The outer end of a gas burner's tube is pressed flat, 38 mm wide, 3 mm thick and 10 mm long, and ends 228.5 mm from the fire's axis. It needs a support that holds its underside 22.5 mm above a flat steel floor, and that also gives a surface against which the pressed end can be sealed gas-tight. The floor stays flat to 256 mm from the axis and moves a little under the burner as it heats. Rock poured in cold may press on one tube end with up to 120 N; in use the part reaches 450 °C and gets wet. There are four in each fire, 1,200 a year.

An angle of 2 mm stainless 304 gives both the support and the sealing surface with one bend. The tube's flat lies on its top and the lower edge stands on the floor, free to slide as the parts grow.

The top reaches 24 mm outwards. The tube covers the first 10 mm, and the next 10 mm are flat, so a weld can run right across the tube's end. At 42 mm wide, the leg leaves about 2 mm beside the tube for the ends of that weld. Its outer face is 242.5 mm from the axis, well inside the flat floor.

If one leg took all 120 N, the top would bend under at most 120 × 18 mm on a 42 × 2 mm section, 77 MPa, well below the cold yield of 304.

The blank is laser cut, bent with an inside radius of one thickness, and tumbled.

CAD program (CadQuery, mm):

```python
"""Burner leg. An angle: its top lies under the tube's flat end, its lower edge stands on the floor.

x points outwards from 218.5 mm off the fire's axis; z = 0 is the tube's underside, 22.5 mm above the floor.
"""

import cadquery as cq

SHEET = 2
ARM_Z = 22
TUBE_WALL = 1.5
LEG_W, LEG_REACH = 42, 24
LEG_H = SHEET + ARM_Z - TUBE_WALL

leg = (
    cq.Workplane("XZ")
    .moveTo(0, 0)
    .lineTo(LEG_REACH - 2 * SHEET, 0)
    .tangentArcPoint((LEG_REACH, -2 * SHEET), relative=False)
    .lineTo(LEG_REACH, -LEG_H)
    .lineTo(LEG_REACH - SHEET, -LEG_H)
    .lineTo(LEG_REACH - SHEET, -2 * SHEET)
    .tangentArcPoint((LEG_REACH - 2 * SHEET, -SHEET), relative=False)
    .lineTo(0, -SHEET)
    .close()
    .extrude(LEG_W / 2, both=True)
)

result = leg
```
